- Keeps a 35 × 47 × 7 ball bearing in its seat inside the cup of a robot joint's gear.
- Datum: the bearing's open face, z = 0, outward positive.
- Seat: a boss Ø58 whose end lies 0.1 mm behind the datum, with four M2.5 threads on Ø52.5 from 45°.
- Bearing: only the outer ring may be touched; it is solid from Ø43.4 to Ø47.
- Turning inside: a snap ring Ø38.3, up to z 1.5.
- Around it: the gear's cup, bore Ø61.3, which flexes a little as it works.
- Thrust on the bearing, outward: 57 N from a spring and about 300 N from the gear at the worst shock.
- Greased; 1,000 a year.

A flat ring does this job, so I cut it by laser from 304 sheet, 1.9 mm thick, with its four holes in the same cut.

The 43.5 mm bore covers the bearing's outer ring and nothing further in, and passes the snap ring with 2.6 mm to spare. The outside is 59.5 mm, which leaves 0.9 mm to the cup at rest.

The bearing stands 0.1 mm proud of the boss. The ring therefore bears on the bearing first, and the screws hold it without play.

The thrust of about 360 N acts some 3.6 mm inside the screw circle, a moment of 1,300 N mm. If only a quarter of the 148 mm rim carries it, the section modulus is 37 × 1.9² / 6 = 22 mm³ and the stress 59 MPa. That is far below 304's yield of about 210 MPa.

CAD program (CadQuery, mm):

```python
"""Bearing retainer."""

import math
import cadquery as cq

CLEAR = {2: 2.4, 2.5: 2.9, 3: 3.4, 4: 4.5}


def spaced(count, first):
    return [first + k * 360 / count for k in range(count)]


def polar(radius, angle):
    return radius * math.cos(math.radians(angle)), radius * math.sin(math.radians(angle))


def circle_of(diameter, angles):
    return [polar(diameter / 2, angle) for angle in angles]


RETAINER_D, RETAINER_BORE_D, RETAINER_T = 59.5, 43.5, 1.9
RETAINER_HOLES = circle_of(52.5, spaced(4, 45))

retainer = (
    cq.Workplane("XY")
    .circle(RETAINER_D / 2)
    .circle(RETAINER_BORE_D / 2)
    .pushPoints(RETAINER_HOLES)
    .circle(CLEAR[2.5] / 2)
    .extrude(RETAINER_T)
)

result = retainer
```
